- Hangs one block of fibre lining from a melting furnace's steel roof; 17 per furnace, 340 a year.
- Datum: underside of the roof plate, which is 6 thick and has 6.6 holes. A nut 5.2 high holds the stud from above.
- Below, a washer 38 across and 1.5 thick carries the block. Its upper face is 130 below the datum, with a nut 5.2 high under it.
- A fibre plug closes the hole from 145 below the datum, so the stud must end above that.
- The heaviest block measures 587 x 440 x 220, or 17 kg at 300 kg/m³.
- The lining's hot face, 220 below the datum, sees about 1,050 °C. The lower nut must still pull the soft fibre tight.

The load is small and the heat decides. The lower end sits in the lining, where mild steel would scale until the nut let go, so stud and thread are of 310 stainless.

- **6 mm rod, M6:** 17 kg is 167 N. On the thread's 20.1 mm² that is 8 MPa, which leaves a margin for the loss of strength in the heat. A thin rod also leads little heat to the roof.
- **Length 161:** it reaches 141 below the plate, 11 past the washer's seat and 4 short of the plug. Above, 20 passes plate and nut with about 9 to spare.
- **20 mm of thread at each end:** below, the thread runs 9 mm past the washer's seat, so the nut can press the fibre up.

Rod is cut off and threaded. It has no head, so it can be tightened from either end until the plug is in.

CAD program (OpenSCAD, mm):

```openscad
// Roof stud. It stands on its lower end, z = 0; the roof plate's underside lies at z = ROOF_STUD_L = 141.

$fn = 96;

SHELL_H = 1580;
CROWN_Z = 1360;
MODULE_H = SHELL_H - CROWN_Z;
ROOF_STUD_D = 6;
ROOF_STUD_THREAD = 20;
WELL_DEEP = 90;
STUD_END = 11;
ROOF_STUD_L = MODULE_H - WELL_DEEP + STUD_END;

cylinder(d = ROOF_STUD_D, h = ROOF_STUD_L + ROOF_STUD_THREAD);
```
